In a vehicle alternator's rectifier, this part holds the three earthed diodes, sheds their heat and passes their current to the housing. Datum: first M4 axis at the housing's boss faces; x toward the second M4 screw, y up, z toward the rotor. Sizes in mm.

- Bosses at z 0: M4 at (0, 0) and (85, 0), M5 at (89, −18.5). Housing wall at z −10.
- Press-fit diodes, 12.77 over the knurl, 6.7 high, at x 25, 45, 65, y −11.5; mouths at z 21.
- On each M4 axis: a spacer on z 10 with a 10.6 × 1 spigot, and a 7.9 rivet whose shoulder presses on z 8.8 with 2.3 kN. Its 5.5 tail is rolled to 8 across against z 2.7 by a 12 mm punch.
- Live fins lie above y 2 and at least 12.6 from the M4 axes. Live lugs, 19 across, lie on the spacers from z 14.5 up, and a live post in a 19.5 tube passes at (106, 0). Keep 1.5 of air.
- 100 W, into 100 °C air moving along z.
- 200,000 a year.

Heat, current and three screw seats in one part, 200,000 times a year, point to a die casting in aluminium A380.

- Thirteen fins run along z with the air. They are 2.3 mm thick at the parting, at a pitch of 5 mm, with 1° of draft a side, so the die opens along z.
- A 4.5 mm spine links three separate 18 mm cups, so air also passes between them.
- The diode bores are reamed to 12.675 mm, for 0.095 mm of interference; a cast, drafted bore could not hold that. A 0.4 mm chamfer leads the cup in.
- One pocket on each M4 axis, 10.8 mm across and 1.2 mm deep, centres the spigot and seats the rivet's shoulder. The stress is 2.3 kN / 22 mm² = 105 MPa, under A380's yield of about 160 MPa.
- A recess 2.7 mm deep keeps the rolled tail off the housing.
- The three earth faces are milled level, for good contact on all bosses.

The model, in FreeCAD:

```python
"""Negative heat sink. Z = 0 lies 24.5 above the housing's boss faces, which are at EARTH_FACE."""

import math

import FreeCAD as App
import Part
from FreeCAD import Vector

DRAFT, CORE_DRAFT, STEEP_DRAFT = 1, 2, 10
EDGE = 0.5  # radius or chamfer of outer edges
LEAD_IN = 0.4  # chamfer of reamed mouths
MOUNT_PITCH = 85  # the alternator's two M4 screws pass through the rivets and are tightened to 2.5 N m
LUGS = [(0, 0), (MOUNT_PITCH, 0)]
LUG_D, LUG_T, SPACER_T = 19, 10, 4.5
PLUS_PARTING = -LUG_T
MINUS_PARTING = PLUS_PARTING - SPACER_T
EARTH_FACE = MINUS_PARTING - LUG_T
TAIL_HOLE = 5.6
SEAT_DEPTH = 1.2  # of the pocket for the rivet's shoulder and the spacer's spigot
RECESS_D, RECESS_DEPTH = 13.5, 2.7  # for the rolled end and its punch
FIRST_DIODE, DIODE_PITCH, DIODE_ROW = 25, 20, 11.5
PHASES = [FIRST_DIODE + k * DIODE_PITCH for k in range(3)]
SINK_FACE = -3.5
SPINE_Y, SPINE_ANGLE, SPINE_T = 9, 6.5, 4.5  # at the first fin
CUP_D, BORE_D, BORE_DEPTH = 18, 12.675, 7  # 0.499 inch reamer, for the standard bore of 12.67 to 12.70
RELIEF_D, RELIEF_DEPTH = 12.3, 8  # run-out for the reamer
CUP_FLOOR = -15
FIRST_FIN, FIN_PITCH, FIN_T, FIN_R, ROOT_R = 12.5, 5, 2.3, 2, 0.8
INNER, BESIDE_LUG = 2, 5.5  # inner edges of the fins, 3 or more clear of the other sink
MINUS_FINS = [(BESIDE_LUG, 16.5, -26.5), (INNER, 19.5, -28), (INNER, 26, -29), (INNER, 30.5, -29), *8 * [(INNER, 32, -30)],
              (BESIDE_LUG, 32, -30)]
FINS = [FIRST_FIN + k * FIN_PITCH for k in range(len(MINUS_FINS))]
FIN_FOOT = 6.5
PAD_FACE = -31.2
MINUS_PAD = 13
LUG_FIN, GATE_FLAT = 11.5, 0.4
FIN_STEP, FIN_STEP_TOP, FIN_STEP_REAR = 0.6, 14.5, -23  # on the outer face of the first negative fin
ARM_TOP, ARM_STEP = 9, 0.5  # from lug to spine
SLEEVE_HOLE = 10.8
EARTH_AT, EARTH_D, EARTH_HOLE, EARTH_WEB = (89, -18.5), 12, 5.5, 5  # M5 earth screw


def disc(place, d, start, end, angle=DRAFT, seam=0):
    """A disc drawn along Z from one level to another, narrowing by the draft, with its seam at the given angle."""
    height = abs(end - start)
    radii = [d / 2, d / 2 - height * math.tan(math.radians(angle))]
    if end < start:
        radii.reverse()
    base = Vector(*place, min(start, end))
    return Part.makeCone(*radii, height, base).rotated(base, Vector(0, 0, 1), seam)


def bar(x, low, high, start, end, width=FIN_T):
    """A bar along Y, drawn along Z from one level to another, narrowing by the draft."""
    height = abs(end - start)
    inset = height * math.tan(math.radians(DRAFT))
    w, l = width / 2, (high - low) / 2
    solid = Part.makeWedge(-w, 0, -l, inset - l, inset - w, w, height, l, l - inset, w - inset)
    turn = App.Rotation(Vector(1, 0, 0), 90 if end > start else -90)
    solid.Placement = App.Placement(Vector(x, (low + high) / 2, start), turn)
    return solid


def spine_y(x):
    return SPINE_Y + (x - FIRST_FIN) * math.tan(math.radians(SPINE_ANGLE))


def gap_outline(left, right, side, radius, z):
    """Outline of one gap at one level, with its root rounded about the centres at left and right."""
    angle = math.radians(SPINE_ANGLE)
    offset = side * (SPINE_T / 2 + ROOT_R) / math.cos(angle)
    a = Vector(left, spine_y(left) + offset, z)
    b = Vector(right, spine_y(right) + offset, z)
    root = Vector(side * math.sin(angle), -side * math.cos(angle), 0) * radius
    across = Vector(radius, 0, 0)
    top = a.y + side * 4
    c = Vector(right + radius, top, z)
    d = Vector(left - radius, top, z)
    return Part.Wire([
        Part.Arc(a - across, a + (root - across).normalize() * radius, a + root).toShape(),
        Part.makeLine(a + root, b + root),
        Part.Arc(b + root, b + (root + across).normalize() * radius, b + across).toShape(),
        Part.makeLine(b + across, c),
        Part.makeLine(c, d),
        Part.makeLine(d, a - across),
    ])


def fin_gaps(end):
    """The spaces between the fins on both sides of the spine, with round roots, from one end to the parting."""
    growth = abs(end - MINUS_PARTING) * math.tan(math.radians(DRAFT))
    gaps = []
    for x in FINS[:-1]:
        left = x + FIN_T / 2 + ROOT_R
        right = x + FIN_PITCH - FIN_T / 2 - ROOT_R
        for side in (-1, 1):
            outlines = [
                gap_outline(left, right, side, ROOT_R, MINUS_PARTING),
                gap_outline(left, right, side, ROOT_R + growth, end),
            ]
            gaps.append(Part.makeLoft(outlines, True, True))
    return gaps


def fin(x, inner, height, rear):
    """One fin, with its two outer corners rounded."""
    solid = bar(x, inner, height, MINUS_PARTING, SINK_FACE).multiFuse([
        bar(x, inner, height, MINUS_PARTING, EARTH_FACE),
        bar(x, max(inner, FIN_FOOT), height, MINUS_PARTING, rear),
    ]).removeSplitter()
    corners = [
        e for e in solid.Edges
        if e.BoundBox.ZLength < 0.01
        and e.CenterOfMass.y > height - 0.5
        and abs(e.CenterOfMass.z - MINUS_PARTING) > 1
    ]
    return solid.makeFillet(FIN_R, corners)


def lug(place):
    """One lug, with its lower edge rounded."""
    solid = disc(place, LUG_D, MINUS_PARTING, EARTH_FACE, seam=180)
    return solid.makeFillet(EDGE, [e for e in solid.Edges if e.BoundBox.ZMax < EARTH_FACE + 0.1])


# Spine, thick enough to hold the roots of the fins before the gaps are cut
half = SPINE_T / 2 + 1
first, last = FINS[0], FINS[-1]
spine = Part.Face(Part.makePolygon([
    Vector(first, spine_y(first) - half, EARTH_FACE),
    Vector(last, spine_y(last) - half, EARTH_FACE),
    Vector(last, spine_y(last) + half, EARTH_FACE),
    Vector(first, spine_y(first) + half, EARTH_FACE),
    Vector(first, spine_y(first) - half, EARTH_FACE),
]))
body = spine.extrude(Vector(0, 0, SINK_FACE - EARTH_FACE))
body = body.cut(fin_gaps(SINK_FACE)).cut(fin_gaps(EARTH_FACE))
body = body.multiFuse([fin(x, *size) for x, size in zip(FINS, MINUS_FINS)]).removeSplitter()

gate = Part.makeBox(5, 30, 60, Vector(GATE_FLAT - LUG_D / 2 - 5, -15, -50))
lugs = [lug(place).cut(gate) for place in LUGS]  # the gate is ground off here

arms = [
    bar(x, INNER, ARM_TOP, MINUS_PARTING, EARTH_FACE + ARM_STEP, FINS[1])
    for x in (FINS[1] / 2, MOUNT_PITCH - FINS[1] / 2)
]
diodes = [(x, DIODE_ROW) for x in PHASES]
pads = [bar(x, FIN_FOOT, MINUS_PAD, MINUS_PARTING, PAD_FACE) for x in FINS[3:10]]
cups = [
    disc(place, CUP_D, MINUS_PARTING, end, seam=30)  # seams inside the fins
    for place in diodes
    for end in (SINK_FACE, CUP_FLOOR)
]
body = body.multiFuse(pads + cups + arms + lugs).removeSplitter()

down = Vector(0, 0, -1)
for place in diodes:
    mouth = Vector(*place, SINK_FACE)
    body = body.cut(Part.makeCylinder(RELIEF_D / 2, RELIEF_DEPTH, mouth, down))
    body = body.cut(Part.makeCylinder(BORE_D / 2, BORE_DEPTH, mouth, down))
    body = body.cut(disc(place, BORE_D + 2 * LEAD_IN, SINK_FACE, SINK_FACE - LEAD_IN, angle=45))

# Webs beside the lugs and from the second lug to the earth screw
lug_webs = [
    bar(x, -LUG_FIN, -BESIDE_LUG, MINUS_PARTING, EARTH_FACE + ARM_STEP)
    for x in (FIRST_FIN - FIN_PITCH, MOUNT_PITCH - FIRST_FIN + FIN_PITCH)
]
run_x, run_y = EARTH_AT[0] - LUGS[1][0], EARTH_AT[1] - LUGS[1][1]
earth_web = bar(
    LUGS[1][0], -math.hypot(run_x, run_y), 0, MINUS_PARTING, EARTH_FACE + ARM_STEP, EARTH_WEB
).rotated(Vector(*LUGS[1], 0), Vector(0, 0, 1), math.degrees(math.atan2(run_y, run_x)) + 90)

fin_step = [
    bar(FIRST_FIN - FIN_STEP, -FIN_STEP_TOP, -FIN_FOOT, MINUS_PARTING, end)
    for end in (SINK_FACE, FIN_STEP_REAR)
]
earth_boss = disc(EARTH_AT, EARTH_D, MINUS_PARTING, EARTH_FACE)

sink = body.mirror(Vector(0, 0, 0), Vector(0, 1, 0))
sink = sink.multiFuse(lug_webs + [earth_web] + fin_step + [earth_boss]).removeSplitter()
for place in LUGS:
    sink = sink.cut(disc(place, RECESS_D, EARTH_FACE, EARTH_FACE + RECESS_DEPTH, angle=STEEP_DRAFT))
    sink = sink.cut(disc(place, TAIL_HOLE, MINUS_PARTING - SEAT_DEPTH, EARTH_FACE, angle=-CORE_DRAFT))
    sink = sink.cut(disc(place, SLEEVE_HOLE, MINUS_PARTING - SEAT_DEPTH, MINUS_PARTING, angle=-CORE_DRAFT))
sink = sink.cut(disc(EARTH_AT, EARTH_HOLE, EARTH_FACE, MINUS_PARTING, angle=-CORE_DRAFT))

result = sink.removeSplitter()
Part.show(result)
```
